A hydrogen hexacopter needs 200 housings a year to carry its two air-cooled fuel cell stacks and its payload posts. From the centre of the underside (mm; x across, y aft, z up), the stacks stand at x ±40, held by M3 screws at x ±19 and ±61, y −88.2, and guided by 5.5 screw heads at x ±61, y 88.2 that travel 1.7 each way; rod ends reach forward to y −98.5, and rod ends and fittings reach out aft at x 22 to 58 each side, and a 26 × 165 filter between the stacks draws air from below and both ends. A deck lies at z 96 (M3 at x 0 and ±79, y ±108.5), side walls at x ±98 have slots 13 long and 2 high from z 0 at y ±40, M3 posts at x ±93, y ±40 pull down 120 N each on landing, and plugged leads need 20 mm grommets at x ±85, z 81 in front, z 81 and 15 behind.

One sheet can be floor, front, rear and deck flanges, so I laser it from 1 mm 5052-H32 and make four bends; this alloy takes the 1.5 mm inside radius. The flanks stay open for the side walls.

Four 12 mm tongues rest in the walls' slots. Each lies 5 mm from a post, so the 120 N hardly bends the thin floor.

Air comes through a 32 × 167 mm slot under the filter, 144 holes of 5 mm in front, and a 22 × 80 mm window behind. The rear wall is cut away from x 17 to 60 for the rod ends and fittings. Slots of 9 × 5.8 mm let the rear screw heads travel.

The grommet holes are open to the sheet's edge by 8 mm slots, so leads go in with their plugs on. The 14 mm flanges have 4.2 mm holes for clinch nuts, because 1 mm of sheet holds only two turns of M3 thread.

The model, in CadQuery:

```python
"""Cell tray. The floor's underside is z = 172 here, where the brief has z = 0; the front is -y."""

import math
import cadquery as cq

CLEAR = {3: 3.4, 4: 4.5}  # clearance holes
CLINCH_HOLE = 4.2
DECK_Z, DECK_T = 268, 2  # the deck's underside, and its thickness
DECK_TOP = DECK_Z + DECK_T
GROMMET_HOLE = 20
GROMMET_SLOT = 8  # the leads are laid into the tray from the side, with their plugs on
WINDOW_R, PLATE_R = 4, 2.5
BEND_R = 1.5
BOX, BOX_Z, TRAY_T, TRAY_LIP, SIDE_WALL_T = 200, 172, 1, 14, 2
TRAY_W = BOX - 2 * SIDE_WALL_T
TRAY_SCREW_X, TRAY_SCREW_Y = 79, 108.5
TRAY_WIRE_X, TRAY_WIRE_Z = 85, (253, 187)  # the grommets' centres; the front wall has only the upper pair
TRAY_GAP, TRAY_GAP_Y, REAR_INTAKE = (17, 60), 96.5, (22, 80)  # the rear wall is open behind each stack, for its nuts and fittings
TRAY_TONGUE = 12
MESH_D, MESH_PITCH, MESH_Z, MESH_ROWS, MESH_COLUMNS = 5, 8, 182, 7, 21  # the intake in the front wall
FILTER_SLOT = (32, 167)
PAYLOAD_POSTS = (93, 40)
CELLS = 88
CELL_T = 1.8
PACK_END = 3
COLLECTOR_T = 0.5
INSULATOR_T = 1.5
END_T = 8
PACK_L = CELLS * CELL_T + 2 * PACK_END
END_Y = PACK_L / 2 + COLLECTOR_T + INSULATOR_T  # inner face of an end plate
LINER_T = 0.5
END_H = DECK_Z - BOX_Z - TRAY_T - 2 * LINER_T
STACK_X, STACK_Z = 40, DECK_Z - LINER_T - END_H / 2
END_SCREW_X = 21
GUIDE_SLOT = (9, 5.8)


def polar(r, angle):
    return r * math.cos(math.radians(angle)), r * math.sin(math.radians(angle))


def pair(x, y):
    return [(x, y), (-x, y)]


def four(x, y):
    return [(x, y), (-x, y), (-x, -y), (x, -y)]


END_POINTS = [(side * STACK_X + dx, -END_Y - END_T / 2) for side in (1, -1) for dx in (END_SCREW_X, -END_SCREW_X)]
GUIDE_POINTS = pair(STACK_X + END_SCREW_X, END_Y + END_T / 2)
TRAY_POINTS = [(x, y) for y in (TRAY_SCREW_Y, -TRAY_SCREW_Y) for x in (TRAY_SCREW_X, 0, -TRAY_SCREW_X)]
MESH_POINTS = [((k - (MESH_COLUMNS - 1 - row % 2) / 2) * MESH_PITCH, MESH_Z + row * polar(MESH_PITCH, 60)[1])
               for row in range(MESH_ROWS) for k in range(MESH_COLUMNS - row % 2)]


def lead_ways(heights, depth):
    """A grommet's hole at each side of a wall, open to its edge; the side wall shuts it."""
    return (
        cq.Workplane("XZ")
        .pushPoints([p for z in heights for p in pair(TRAY_WIRE_X, z)])
        .circle(GROMMET_HOLE / 2)
        .extrude(depth)
        .pushPoints([p for z in heights for p in pair(TRAY_WIRE_X + GROMMET_HOLE / 2, z)])
        .rect(GROMMET_HOLE, GROMMET_SLOT)
        .extrude(depth)
    )


y, t, out = BOX / 2, TRAY_T, BEND_R + TRAY_T
tray = (
    cq.Workplane("YZ", origin=(-TRAY_W / 2, 0, 0))
    .moveTo(0, BOX_Z)
    .lineTo(y - out, BOX_Z)
    .tangentArcPoint((out, out))
    .lineTo(y, DECK_Z - out)
    .tangentArcPoint((BEND_R, BEND_R))
    .lineTo(y + TRAY_LIP, DECK_Z - t)
    .lineTo(y + TRAY_LIP, DECK_Z)
    .lineTo(y - t + out, DECK_Z)
    .tangentArcPoint((-out, -out))
    .lineTo(y - t, BOX_Z + out)
    .tangentArcPoint((-BEND_R, -BEND_R))
    .lineTo(0, BOX_Z + t)
    .mirrorY()
    .extrude(TRAY_W)
)
tongues = (
    cq.Workplane("XY", origin=(0, 0, BOX_Z))
    .pushPoints(four(TRAY_W / 2, PAYLOAD_POSTS[1]))
    .box(2 * SIDE_WALL_T, TRAY_TONGUE, TRAY_T, centered=(True, True, False))
)
tray = tray.union(tongues)

# front wall
mesh = cq.Workplane("XZ").pushPoints(MESH_POINTS).circle(MESH_D / 2).extrude(BOX)
tray = tray.cut(mesh).cut(lead_ways(TRAY_WIRE_Z[:1], BOX))

# rear wall
intake = (
    cq.Workplane("XZ")
    .center(0, STACK_Z)
    .rect(*REAR_INTAKE)
    .extrude(-BOX)
    .edges("|Y")
    .fillet(WINDOW_R)
)
tray = tray.cut(intake).cut(lead_ways(TRAY_WIRE_Z, -BOX))

filter_slot = cq.Workplane("XY").rect(*FILTER_SLOT).extrude(DECK_TOP).edges("|Z").fillet(PLATE_R)
tray = (
    tray.cut(filter_slot)
    .copyWorkplane(cq.Workplane("XY"))
    .pushPoints(pair(sum(TRAY_GAP) / 2, TRAY_GAP_Y + BOX / 2))
    .rect(TRAY_GAP[1] - TRAY_GAP[0], BOX)
    .cutBlind(DECK_TOP)
    .pushPoints(GUIDE_POINTS)
    .slot2D(*GUIDE_SLOT, angle=90)
    .cutBlind(DECK_TOP)
    .pushPoints(END_POINTS + four(*PAYLOAD_POSTS))
    .circle(CLEAR[3] / 2)
    .cutBlind(DECK_TOP)
    .pushPoints(TRAY_POINTS)
    .circle(CLINCH_HOLE / 2)
    .cutBlind(DECK_TOP)
)

result = tray
```
